Between stator iron and winding we need an insulating part, one from each end of the stack: 40,000 a year, for 250 V and a hot winding.

From the axis and the stack's end face: the stack is 56 mm long, with eight poles 9.5 wide. The slots run from 28.9 to 35.8, and midway between poles out to 37.8, with a 2.8 opening that a winding needle uses. Each pole gets 20 turns of 0.9 wire, four side by side in five layers. M4 screws, and at each end a 3 mm dowel, pass behind the poles at radius 37.5.

At the rear, a circuit board lies 8.8 above the face. It has 2.4 mm locating notches at radius 38, midway between poles. Two terminal pins a pole, 1 x 8 mm with knurled shanks, stand 27 out and 7 to each side of the pole's centre line, from 3 to 11 above the face. The coil ends are wrapped on them. One form should serve both ends.

The part is thin, intricate and close to hot copper, so it is moulded in PBT-GF30 V0. Terminal posts are moulded on both ends' parts, though only the rear one uses them; that saves a second mould.

Sleeves with 1.15 mm walls line the slots, with 0.05 play at the stack's face. Each is 27.75 long, so the two never collide in the middle. The 0.5 mm gap there is harmless, as the wire runs about 1.5 mm from the iron. Half-length sleeves also keep the 0.5 degree draft from eating the slot.

Over each pole end a 1.5 mm saddle with 1 mm rounded edges protects the enamel. Two cheeks hold the five layers between them, and the outer one rises to 8.8, where the board rests. Pins 2 mm across and 11 high enter its notches. Posts of 3.2 mm grip the terminals in 0.99 holes. A groove leads each coil's start inward. The outer cheek curves round the screws.

The model, in build123d:

```python
"""Insulator. Lines half the length of the slots, and carries the coil ends between two cheeks"""

import math
from build123d import *

SHELL_BORE = 83
LEAD_IN = 0.3
CAST_FILLET = 1.2
TIE_CIRCLE = 75
SHEET = 0.5
STATOR_SHEETS = 112
STACK = STATOR_SHEETS * SHEET
STATOR_D = SHELL_BORE + 0.07  # pressed in
STATOR_BORE = 52
POLES = 8
POLE_NECK = 9.5
POLE_PITCH = 360 / POLES
SHOE_BACK, YOKE_FLAT, YOKE_ARC, SLOT_OPENING, SLOT_CORNER = 28.9, 35.8, 37.8, 2.8, 0.5
SLEEVE_PLAY, SLEEVE_WALL, SLEEVE_DRAFT, SLEEVE_LENGTH = 0.05, 1.15, 0.5, STACK / 2 - 0.25
SADDLE, SADDLE_EDGE, CHEEK_HEIGHT, CHEEK_OVERLAP = 1.5, 1, 8.8, 0.2
PIN_D, PIN_RADIUS, PIN_HEIGHT = 2, 38, 11  # their points and the terminals' lead the board on
START_GROOVE, START_OFFSET = 1.6, 1
SCREW_RELIEF, RELIEF_WALL = 4.2, 1  # the outer cheek curves round the screws, between them and the coils
WIRE_PITCH = 0.96
LANES = 4
LAYERS = 5
FIRST_LANE = (SHOE_BACK + YOKE_FLAT - (LANES - 1) * WIRE_PITCH) / 2
COIL_HEIGHT = SADDLE + LAYERS * WIRE_PITCH
TERMINAL_LENGTH = 8
TERMINAL_PROUD = 0.6
TERMINAL_SEAT = 0.99
POST_D = 3.2
TERMINAL_RADIAL, TERMINAL_SIDE = 27, 7
COIL_START, COIL_FINISH = (TERMINAL_RADIAL, -TERMINAL_SIDE), (TERMINAL_RADIAL, TERMINAL_SIDE)
BOARD_THICK = 1.6
TERMINAL_FOOT = CHEEK_HEIGHT + BOARD_THICK + TERMINAL_PROUD - TERMINAL_LENGTH
MOULD_DRAFT = 1
ON_BASE = (Align.CENTER, Align.CENTER, Align.MIN)
FROM_AXIS = (Align.MIN, Align.CENTER)


def lean(height, angle):
    return height * math.tan(math.radians(angle))


def section(corners, rounded=(), radius=CAST_FILLET, plane=Plane.XZ):
    """A closed outline, by default of (radius, z) for a revolve; the corners in `rounded` are filleted."""
    with BuildSketch(plane) as outline:
        Polygon(*corners, align=None)
        if rounded:
            fillet([v for v in outline.vertices() if any(math.dist((v.X, v.Y), c) < 1e-6 for c in rounded)], radius)
    return outline.sketch


def slot_ring(inset):
    """The eight winding slots, so far inside the iron."""
    with BuildSketch() as slots:
        RegularPolygon(YOKE_FLAT - inset, POLES, major_radius=False, rotation=POLE_PITCH / 2)
        Circle(YOKE_ARC - inset, mode=Mode.INTERSECT)
        RegularPolygon(SHOE_BACK + inset, POLES, major_radius=False, rotation=POLE_PITCH / 2, mode=Mode.SUBTRACT)
        with PolarLocations(0, POLES):
            Rectangle(STATOR_D, POLE_NECK + 2 * inset, align=FROM_AXIS, mode=Mode.SUBTRACT)
        fillet(slots.vertices(), SLOT_CORNER)
    return slots.sketch


def slot_openings(width):
    """The gaps between the pole shoes, through which the winding needle passes."""
    with BuildSketch() as openings:
        with PolarLocations(STATOR_BORE / 2 - 1, POLES, POLE_PITCH / 2):
            Rectangle(YOKE_FLAT - STATOR_BORE / 2 - 1, width, align=FROM_AXIS)
    return openings.sketch


def octagon(flat, bottom, top, widening):
    """A prism with a flat toward each pole: `flat` from the axis at z = 0, drafted so that it widens or narrows upward."""
    with BuildPart() as prism:
        for z in (bottom, top):
            with BuildSketch(Plane.XY.offset(z)):
                RegularPolygon(flat + widening * lean(z, SLEEVE_DRAFT), POLES, major_radius=False, rotation=POLE_PITCH / 2)
        loft()
    return prism.part


def yoke_side(inset, bottom, top, widening):
    """The same along the back of the slots, with their round corners."""
    arc = [YOKE_ARC - inset + widening * lean(z, SLEEVE_DRAFT) for z in (bottom, top)]
    with BuildPart() as prism:
        add(octagon(YOKE_FLAT - inset, bottom, top, widening))
        with Locations((0, 0, bottom)):
            Cone(*arc, top - bottom, align=ON_BASE, mode=Mode.INTERSECT)
    return prism.part


def screw_ways(d, widening):
    """A drafted column behind each pole, where a screw or a dowel may pass."""
    with BuildPart() as ways:
        with PolarLocations(TIE_CIRCLE / 2, POLES):
            Cone(d / 2, d / 2 + widening * lean(PIN_HEIGHT, SLEEVE_DRAFT), PIN_HEIGHT, align=ON_BASE)
    return ways.part


def winding_room():
    """What the insulator leaves free for copper: the slots, and the channel over the pole ends."""
    inset = SLEEVE_PLAY + SLEEVE_WALL
    top, tip = (POLE_NECK / 2 + inset - lean(z, SLEEVE_DRAFT) for z in (SADDLE, -SLEEVE_LENGTH))
    corners = [(top, SADDLE), (-top, SADDLE)]
    with BuildPart(mode=Mode.PRIVATE) as saddle:
        profile = section([*corners, (-tip, -SLEEVE_LENGTH), (tip, -SLEEVE_LENGTH)], corners, SADDLE_EDGE, Plane.YZ.offset(STATOR_BORE / 2))
        extrude(profile, amount=YOKE_ARC - STATOR_BORE / 2, dir=(1, 0, 0))
    with BuildPart() as room:
        add(yoke_side(inset, -SLEEVE_LENGTH, PIN_HEIGHT, 1))
        add(octagon(SHOE_BACK + inset, -SLEEVE_LENGTH, PIN_HEIGHT, -1), mode=Mode.SUBTRACT)
        with PolarLocations(0, POLES):
            add(saddle.part, mode=Mode.SUBTRACT)
        add(screw_ways(SCREW_RELIEF + 2 * RELIEF_WALL, -1), mode=Mode.SUBTRACT)
    return room.part


def needle_ways():
    with BuildPart() as ways:
        with BuildSketch(Plane.XY.offset(PIN_HEIGHT)):
            add(slot_openings(SLOT_OPENING + 2 * lean(PIN_HEIGHT + SLEEVE_LENGTH, SLEEVE_DRAFT)))
        extrude(amount=PIN_HEIGHT + SLEEVE_LENGTH, dir=(0, 0, -1), taper=SLEEVE_DRAFT)
    return ways.part


with BuildPart() as insulator:
    # Cheeks and guide pins
    add(yoke_side(-CHEEK_OVERLAP, 0, CHEEK_HEIGHT, -1))
    add(octagon(SHOE_BACK - CHEEK_OVERLAP, 0, CHEEK_HEIGHT, 1), mode=Mode.SUBTRACT)
    add(octagon(FIRST_LANE, COIL_HEIGHT, CHEEK_HEIGHT, 1), mode=Mode.SUBTRACT)
    add(screw_ways(SCREW_RELIEF, 1), mode=Mode.SUBTRACT)
    with BuildPart(mode=Mode.PRIVATE) as pin:
        Cone(PIN_D / 2 + lean(PIN_HEIGHT, SLEEVE_DRAFT), PIN_D / 2, PIN_HEIGHT, align=ON_BASE)
        chamfer(pin.edges().sort_by(Axis.Z)[-1], LEAD_IN)
    with PolarLocations(PIN_RADIUS, POLES, POLE_PITCH / 2):
        add(pin.part)
    # Posts for the terminal pins, against the inner cheek
    with BuildPart(mode=Mode.PRIVATE) as post:
        with BuildSketch():
            Circle(POST_D / 2)
            Rectangle(FIRST_LANE - TERMINAL_RADIAL, POST_D, align=FROM_AXIS)
        extrude(amount=COIL_HEIGHT, taper=SLEEVE_DRAFT)
        with Locations((0, 0, TERMINAL_FOOT)):
            Cylinder(TERMINAL_SEAT / 2, COIL_HEIGHT, align=ON_BASE, mode=Mode.SUBTRACT)
    with PolarLocations(0, POLES), Locations(COIL_START, COIL_FINISH):
        add(post.part)
    # Slot sleeves
    extrude(slot_ring(SLEEVE_PLAY), amount=SLEEVE_LENGTH, dir=(0, 0, -1), taper=SLEEVE_DRAFT)
    add(winding_room(), mode=Mode.SUBTRACT)
    add(needle_ways(), mode=Mode.SUBTRACT)
    # Grooves that lead each coil's start inward
    with BuildSketch(Plane.XY.offset(COIL_HEIGHT)):
        with PolarLocations(0, POLES), Locations((SHOE_BACK, START_OFFSET)):
            Rectangle(2 * START_GROOVE, START_GROOVE)
    extrude(amount=COIL_HEIGHT - SADDLE, dir=(0, 0, -1), taper=MOULD_DRAFT, mode=Mode.SUBTRACT)

result = insulator.part
```
